An M16 bolt passes through a steel hollow section, 100 mm deep between its outer faces and with 3 mm walls, to hold the spreader of a straw bedding machine. Something must carry the bolt's 40 kN clamping force from one face to the other, so that the walls don't cave in and the joint keeps its grip against a 2.5 kN sideways load. It has to end flush with both faces, and the hole in the section can be made to suit it. The bolt needs about 1 mm of play all round for alignment. The yearly need is 50, for damp barns.

A plain sleeve round the bolt does the job. Its length is the depth of the section, 100 mm, so both ends bear directly on what is clamped. The bore is 18 mm, which gives the M16 bolt its 1 mm all round.

With a 3 mm wall the outside is 24 mm and the area 198 mm². At 40 kN that makes 202 MPa, below the 235 MPa yield of mild steel. A 2 mm wall would have 126 mm² and reach 318 MPa. The margin is modest, so the bolt has to be tightened to the stated force and no further. I saw the sleeve from S235 tube, which welds readily into the section, and dress it flush.

CAD program (build123d, mm):

```python
"""Crush tube 16x100."""

from build123d import *

TUBE_100x60 = (100, 60, 3)
CRUSH_TUBES = {6: (10, 1.5), 10: (16, 2.5), 16: (24, 3)}  # by bolt, welded through a hollow section and dressed flush


def ring(outside, inside=0):
    with BuildSketch() as section:
        Circle(outside / 2)
        if inside:
            Circle(inside / 2, mode=Mode.SUBTRACT)
    return section.sketch


def pipe(diameter, wall):
    return ring(diameter, diameter - 2 * wall)


def slab(sketch, thickness, mode=Mode.ADD):
    """Extrudes evenly to both sides."""
    extrude(sketch, thickness / 2, both=True, mode=mode)


size = 16
length = TUBE_100x60[0]

with BuildPart() as p:
    slab(pipe(*CRUSH_TUBES[size]), length)

result = p.part
```
